A loose tray on the plate carrier of a microplate washer. It catches the liquid when the needles are primed, and the needles soak in it between runs.

- Seat in the carrier: 84.4 x 24.4 mm, corner radius 4 mm, 6 mm deep. Its floor is the height datum, its centre the datum in plan.
- Needles: two rows of eight, 9 mm apart, 63 mm from first to last, up to 1.6 mm thick. Both rows come down within 4 mm of the seat's long middle line.
- Lowest position: tips of the long row 2.6 mm, tips of the short row 13.4 mm above the datum. Both rows must be able to stand in liquid. Two screw heads under the needles' holder then hang 17 mm above the datum, over one long edge of the seat.
- Raised: the long tips are 18.4 mm above the datum, and the carrier then moves away beneath them.
- The tray is taken out by hand, without tools, and emptied.
- It meets buffer, sample traces, ethanol and steam at 121 °C.
- Two to a machine, 2,000 a year.

The height has a narrow window. The rim must stand above the short needles' tips at 13.4 mm, or they stay dry, and below the lowered screw heads at 17 mm, or they land on it. It then also passes beneath the raised long needles at 18.4 mm. At 16 mm it stands 2.6 mm above the short tips and 1 mm below the screw heads. The floor is 2 mm thick, so the long tips end 0.6 mm above it.

Polypropylene stands ethanol, buffer and 121 °C, and a plain open box is a simple moulding. All walls are 2 mm thick and lean by 1 degree, inside and out, so the tray leaves the mould. The inner floor edge is rounded by 1.5 mm, which makes it easy to rinse. Outside, that edge is sharp, so the plastic there is up to 2.9 mm thick and may sink a little; rounding it by 3.5 mm before the mould is cut keeps it at 2 mm.

The top measures 84 x 24 mm. The lean makes the foot about 0.6 mm smaller, so it drops into the seat easily. The upper 10 mm stand clear of the carrier, enough to grip. Inside, 80 x 20 x 14 mm holds about 22 ml and leaves nearly 8 mm beyond the outermost needles.

CAD program (FreeCAD, mm):

```python
"""Prime tray."""

import math

import FreeCAD as App
import Part
from FreeCAD import Vector

TRAY_L = 84
TRAY_W = 24
TRAY_H = 16


def about(middle, size):
    return middle - size / 2, middle + size / 2


def outline(xs, ys, z, r, inset):
    """A closed wire at height z: a rectangle with round corners."""
    x0, x1 = xs[0] + inset, xs[1] - inset
    y0, y1 = ys[0] + inset, ys[1] - inset
    corners = [
        (x1 - r, y0 + r, -90),
        (x1 - r, y1 - r, 0),
        (x0 + r, y1 - r, 90),
        (x0 + r, y0 + r, 180),
    ]
    arcs = []
    for cx, cy, start in corners:
        angles = [math.radians(start + turn) for turn in (0, 45, 90)]
        arcs.append([Vector(cx + r * math.cos(a), cy + r * math.sin(a), z) for a in angles])
    edges = []
    for i, points in enumerate(arcs):
        edges.append(Part.Arc(*points).toShape())
        edges.append(Part.LineSegment(points[2], arcs[(i + 1) % 4][0]).toShape())
    return Part.Wire(edges)


def prism(xs, ys, zs, r, inset=0, lean=1):
    """A block with round corners that narrows from the first z to the second."""
    r = max(r - inset, min(r, 2.5))
    shrink = abs(zs[1] - zs[0]) * math.tan(math.radians(lean))
    wide = outline(xs, ys, zs[0], r, inset)
    narrow = outline(xs, ys, zs[1], r - shrink, inset + shrink)
    return Part.makeLoft([narrow, wide], True, True)


tray = prism(about(0, TRAY_L), about(0, TRAY_W), (TRAY_H, 0), 4, lean=1)
tray = tray.cut(prism(about(0, TRAY_L), about(0, TRAY_W), (TRAY_H, 2), 4, 2, 1))

# round the edge of the tray's floor
floor_edges = [e for e in tray.Edges if abs(e.CenterOfMass.z - 2) < 0.001]
tray = tray.makeFillet(1.5, floor_edges)

result = tray
Part.show(result)
```
